- Joins the air of two suction pads to one hose, on a crossarm of a vacuum lifter.
- Datum: centre of its steel seat, which is 61 mm (x) by 56 mm (y); z up.
- Two hand valves screw in along y, one from each side, on one line at x = 0. They have G1/4 studs 8 mm long and 19 mm hexagons.
- A hose elbow with the same stud screws in from +x, at y = 0.
- The seat has M5 threads at x = -15, y = ±15. The screws come from above.
- Vacuum to -0.8 bar; oily, dusty air; hands push on the valves.
- 240 a year, with no tooling of its own.

Three ports must meet and two screws must pass them. A block milled from flat bar does this with straight drillings. It is 6061-T6, which stands up to the oily, dusty air.

The block is 44 x 50 x 30 mm. A 9 mm gallery runs through it along y, tapped G1/4 at both ends. The third port is drilled from +x until it breaks into the gallery, so there are no blind passages to plug.

At 30 mm high, the ports' axis lies 15 mm above the seat. The valves' hexagons, 11 mm to a corner, turn freely there, and 8.4 mm of metal stays above and below the threads. The 5.5 mm screw holes lie on the side away from the elbow, with 5.7 mm between them and the valve threads. Each port is threaded for 11 mm, so an 8 mm stud never bottoms.

CAD program (build123d, mm):

```python
"""Arm manifold. The origin is the block's centre, 15 mm above the centre of the seat."""

from collections import namedtuple
from build123d import *

PX = (1, 0, 0)
NX = (-1, 0, 0)
PY = (0, 1, 0)
DOWN = (0, 0, -1)
ON_BASE = (Align.CENTER, Align.CENTER, Align.MIN)
SIDES = (-1, 1)
Thread = namedtuple("Thread", "d pitch drill")
G14 = Thread(13.16, 1.337, 11.8)
Bore = namedtuple("Bore", "at along d depth thread length blind", defaults=(None, 0, False))


def tapped(at, along, thread, length, depth=None):
    return Bore(at, along, thread.drill, depth or length, thread, length, depth is not None)


GALLERY_D = 9
ARM_BLOCK, ARM_BLOCK_SCREWS, BLOCK_R = (44, 50, 30), [(-15, -15), (-15, 15)], 2
ARM_BLOCK_HOLES = [
    Bore((0, -ARM_BLOCK[1] / 2, 0), PY, GALLERY_D, ARM_BLOCK[1]),
    *[tapped((0, s * ARM_BLOCK[1] / 2, 0), (0, -s, 0), G14, 11, 14) for s in SIDES],
    tapped((ARM_BLOCK[0] / 2, 0, 0), NX, G14, 11, ARM_BLOCK[0] / 2 - 1),
    *[Bore((x, y, ARM_BLOCK[2] / 2), DOWN, 5.5, ARM_BLOCK[2]) for x, y in ARM_BLOCK_SCREWS],
]


def facing(at, way, x_dir=None):
    """Places a piece with its z along way."""
    return Plane(at, x_dir=x_dir or (PY if way[0] else PX), z_dir=way).location


def rod(d, at, way, length, mode=Mode.ADD):
    with Locations(facing(at, way)):
        Cylinder(d / 2, length, align=ON_BASE, mode=mode)


def drill(holes):
    """Cuts the holes; a blind one ends in the point of a 118 degree drill."""
    for hole in holes:
        rod(hole.d, hole.at, hole.along, hole.depth, Mode.SUBTRACT)
        if hole.blind:
            with Locations(facing(Vector(hole.at) + Vector(hole.along) * hole.depth, hole.along)):
                Cone(hole.d / 2, 0, 0.3 * hole.d, align=ON_BASE, mode=Mode.SUBTRACT)
        if hole.thread:
            rod(hole.thread.d, hole.at, hole.along, hole.length, Mode.SUBTRACT)


size = ARM_BLOCK
holes = ARM_BLOCK_HOLES

with BuildPart() as block:
    Box(*size)
    fillet(block.edges().filter_by(Axis.Z), BLOCK_R)
    drill(holes)

result = block.part
```
